A talking toy has its microphone and its loudspeaker in the same hollow head. This part holds the microphone and keeps the loudspeaker's sound out of it.

Datum: the floor of the pocket in the head's wall.

- Pocket: 8 mm across and 4.2 mm deep, with a flared mouth. A sound duct of 4.8 mm opens in the middle of its floor and leads outside.
- Capsule: 6 mm across, 2.7 mm long. Its front is covered by a 4.4 mm cloth, which must stay free. On its back are two solder pads, 3.5 mm over both, with a wire on each.
- The part may stand up to 1 mm out of the pocket.
- Sound may reach the capsule only through the duct.
- Nothing may come loose when the toy falls 850 mm.
- Fitted by hand, without glue; 100,000 a year.

Sealing and holding by hand pressure both ask for rubber, so this is a silicone cup, compression moulded in a mould that parts at its open end.

The wall is 1.2 mm thick, and between capsule and pocket there is only (8 - 6) / 2 = 1 mm. So it is squeezed all round by 0.2 mm, and that closes the path for the loudspeaker's sound. A low bead round the middle, 0.1 mm high, bites the pocket a little harder than the rest.

At the front, a lip 1.2 mm thick lies between the capsule and the pocket's floor. Its 4.6 mm hole leaves the 4.4 mm cloth free and meets the duct. At the back, a rim reaches 0.3 mm inwards behind the capsule, so a fall shouldn't shake it out. The opening that remains is 5.2 mm, enough for the two pads and their wires. The sleeve is 4.2 mm long and ends level with the pocket.

The model, in CadQuery:

```python
"""Microphone sleeve. A cup that grips the capsule and closes behind it, with its lip on z = 0."""

import cadquery as cq

MIC_POCKET_D = 8
MIC_DUCT_D = 4.6
SLEEVE_L, SLEEVE_LIP, SLEEVE_GRIP = 4.2, 1.2, 0.2
SLEEVE_BEAD, SLEEVE_HOOK = 0.1, 0.3  # the ring that bites in the pocket, and the rim behind the capsule
MIC_D = 6
MIC_H = 2.7

duct, bore, out = MIC_DUCT_D / 2, (MIC_D - SLEEVE_GRIP) / 2, (MIC_POCKET_D + SLEEVE_GRIP) / 2
back, middle = SLEEVE_LIP + MIC_H, SLEEVE_L / 2
sleeve = (
    cq.Workplane("XZ")
    .polyline([(out, middle + 0.5), (out, SLEEVE_L), (bore - SLEEVE_HOOK, SLEEVE_L), (bore - SLEEVE_HOOK, back), (bore, back), (bore, SLEEVE_LIP),
               (duct, SLEEVE_LIP), (duct, 0), (out - 0.3, 0), (out, 0.3), (out, middle - 0.5)])
    .threePointArc((out + SLEEVE_BEAD, middle), (out, middle + 0.5))
    .close()
    .revolve(360, (0, 0, 0), (0, 1, 0))
)

result = sleeve
```
